We need the lower half of a hollow dummy radar disc, 44 mm across, for the top of a toy quadcopter. Put the datum on the disc's axis at the seam between its halves, with y toward the tail.

The upper half has a rim of 21 mm inside radius and two 3.2 mm bosses at x = ±12, which end 1.3 mm below the seam and take 1.4 mm screws from below. A hollow stalk comes up from the craft. Its head is 14 × 6.2 mm, centred at y = -2.2, and its top is at z = -7.6. Inside, it leaves a way 4.6 mm wide. The stalk stands in the canopy, whose floor is at z = -35.1 with a hole for a 1.7 mm screw at y = -2.5; the screw reaches 6 mm above that floor. That one screw must hold disc and stalk down. Expect 5 N sideways on the rim. Moulds open straight; yearly need 100,000.

One screw has to reach disc and stalk together, so I bring the disc down to the screw. A post runs through the hollow stalk and ends 0.4 mm above the canopy's floor, so tightening pulls the disc onto the stalk's head and the stalk into its socket. Post and stalk are two PP mouldings some 27.5 mm long, each good to about ±0.15 mm, so together they can take 0.3 mm from that gap. With a gap of only 0.1 mm the post could come 0.2 mm too long, land on the floor first and leave the stalk loose; 0.4 mm keeps at least 0.1 mm free, and 5.6 mm of the screw still enters the post. The post is 3.4 mm thick at its tip and just under 3.9 mm at its root, inside the stalk's 4.6 mm. Its pilot of 1.35 mm suits the 1.7 mm screw, and a second core hollows its upper end against sink marks.

The piece is PP with a 0.75 mm wall, parted at the rim, with collar and post drawn downward. The collar surrounds the stalk's top 4 mm, so a sideways knock goes into the stalk and not into the slim post alone. A lip 0.8 mm high stands 0.1 mm inside the upper half's rim. Two wells sink the screw heads, and recesses above them locate the upper half's bosses.

CAD program (build123d, mm):

```python
"""Disc bottom. The origin is on the disc's axis, 140.6 below the seam; the y values of STALK, STALK_Y and DISC_Y count from the craft's middle, 44.5 ahead of that axis."""

import math
from build123d import *

WALL = 0.75
PLATE = 0.9
LIP = 0.7
LIP_PLAY = 0.1
PILOT_17 = 1.35
BOSS_17 = 3.6
CLEAR_14 = 1.6
BOSS_14 = 3.2
WELL_14 = 3.0
DISC_Y, DISC_R, DISC_BOTTOM, DISC_SEAM, DISC_TOP = 44.5, 22, 137, 140.6, 146.6
DISC_SCREWS, DISC_SEAT_Z = [(12, 0), (-12, 0)], 138.4
STALK_Y, STALK_Z, STALK_TOP, COLLAR_Z = 42, 110, 133, 129
STALK = [(STALK_Z, 27.8, 50.4, 6.7), (118, 30.4, 50, 6.52), (126, 34.5, 49.5, 6.35), (COLLAR_Z, 35.1, 49.4, 6.29), (STALK_TOP, 35.3, 49.3, 6.2)]  # z, front y, rear y, width
COLLAR_LENGTH, COLLAR_WIDTH, STALK_BAND = 18, 10.4, (3.8, 0.3)
STALK_FOOT = 105.5


def Post(d, root, tip, draft=0.5, mode=Mode.ADD):
    """A round boss, pin or cored hole from the height root to the height tip, where it is d across."""
    plane, length = Plane((0, 0, root), (1, 0, 0), (0, 0, tip - root)), abs(tip - root)
    wide = d / 2 + length * math.tan(math.radians(draft))
    add(Solid.make_cone(wide, d / 2, length, plane) if draft else Solid.make_cylinder(d / 2, length, plane), mode=mode)


def Pad(length, width, root, tip, r=0.0, draft=0.5, mode=Mode.ADD):
    """A rib, block or pocket from the height root to the height tip, where it measures length x width, with corners of radius r."""
    more = abs(tip - root) * math.tan(math.radians(draft))
    with BuildPart() as pad:
        with BuildSketch(Plane((0, 0, root), (1, 0, 0), (0, 0, tip - root))):
            RectangleRounded(length + 2 * more, width + 2 * more, r + more) if r else Rectangle(length + 2 * more, width + 2 * more)
        extrude(amount=abs(tip - root), taper=draft)
    add(pad.part, mode=mode)


def stalk_section(row, inset, band=False):
    """With band, all but a strip down the front is set back."""
    _, front, rear, width = row
    back = STALK_BAND[1] if band else 0
    with BuildSketch() as sketch:
        with Locations((0, (front + back + rear) / 2)):
            RectangleRounded(width - 2 * inset, rear - front - back - 2 * inset, max(1 - inset, 0.3))
        if band and not inset:
            with Locations((0, front + 1)):
                Rectangle(STALK_BAND[0], 2)
    return sketch.sketch


def disc_body(inset, side):
    """The disc's upper (side 1) or lower (-1) half: a shallow crown with a round shoulder."""
    height, fall, shoulder = (DISC_TOP - DISC_SEAM, 2.6, 3.6) if side > 0 else (DISC_SEAM - DISC_BOTTOM, 0.5, 2.9)
    rim, top, edge = DISC_R - inset, side * (height - inset), side * (height - inset - fall)
    with BuildPart() as body:
        with BuildSketch(Plane.XZ.shift_origin((0, 0, DISC_SEAM))) as section:
            with BuildLine():
                TangentArc((0, top), (rim - 0.1, edge), tangent=(1, 0))
                Polyline((rim - 0.1, edge), (rim, 0), (0, 0), (0, top))
            make_face()
            fillet(section.vertices().sort_by_distance((rim, edge, 0))[0], shoulder - inset)
        revolve(axis=Axis.Z)
    return body.part


stalk_y = STALK_Y - DISC_Y
with BuildPart() as bottom:
    add(disc_body(0, -1))
    add(disc_body(WALL, -1), mode=Mode.SUBTRACT)
    with BuildSketch(Plane.XZ):  # the lip inside the upper half's rim
        lip = DISC_R - PLATE - 0.1 - LIP_PLAY
        Polygon((lip - LIP - 0.05, DISC_SEAM - 2.8), (lip + 0.5, DISC_SEAM - 1), (lip + 0.5, DISC_SEAM), (lip, DISC_SEAM), (lip - 0.2, DISC_SEAM + 0.8), (lip - LIP + 0.05, DISC_SEAM + 0.8), align=None)
    revolve(axis=Axis.Z)
    with Locations((0, stalk_y + 0.3)):
        Pad(COLLAR_WIDTH, COLLAR_LENGTH, DISC_BOTTOM + 0.5, COLLAR_Z, 1.8, 1)
        Pad(COLLAR_WIDTH - 2, COLLAR_LENGTH - 2, DISC_SEAM, STALK_TOP + PLATE, 0.8, 1, mode=Mode.SUBTRACT)
    with BuildSketch(Plane((0, -DISC_Y, STALK_TOP))):
        add(stalk_section(STALK[-1], -0.1))
    extrude(amount=COLLAR_Z - STALK_TOP, taper=-3, mode=Mode.SUBTRACT)
    with Locations((0, stalk_y)):  # the post that draws disc and stalk down on the canopy
        Post(BOSS_17 - 0.2, STALK_TOP + 0.5, STALK_FOOT + 0.4)  # short of the floor, so that the stalk is clamped first
        Post(PILOT_17, STALK_FOOT, STALK_FOOT + 6.8, 0, mode=Mode.SUBTRACT)
        Post(1.9, STALK_TOP + 2, STALK_TOP - 10, mode=Mode.SUBTRACT)
    with Locations(*DISC_SCREWS):
        Post(WELL_14 + 2.2, DISC_BOTTOM + 0.5, DISC_SEAT_Z + PLATE + 0.8)
        Post(WELL_14, DISC_BOTTOM - 1, DISC_SEAT_Z, mode=Mode.SUBTRACT)
        Post(CLEAR_14, DISC_BOTTOM, DISC_SEAM, 0, mode=Mode.SUBTRACT)
        Post(BOSS_14 + 0.2, DISC_SEAM, DISC_SEAT_Z + PLATE, mode=Mode.SUBTRACT)

result = bottom.part
```
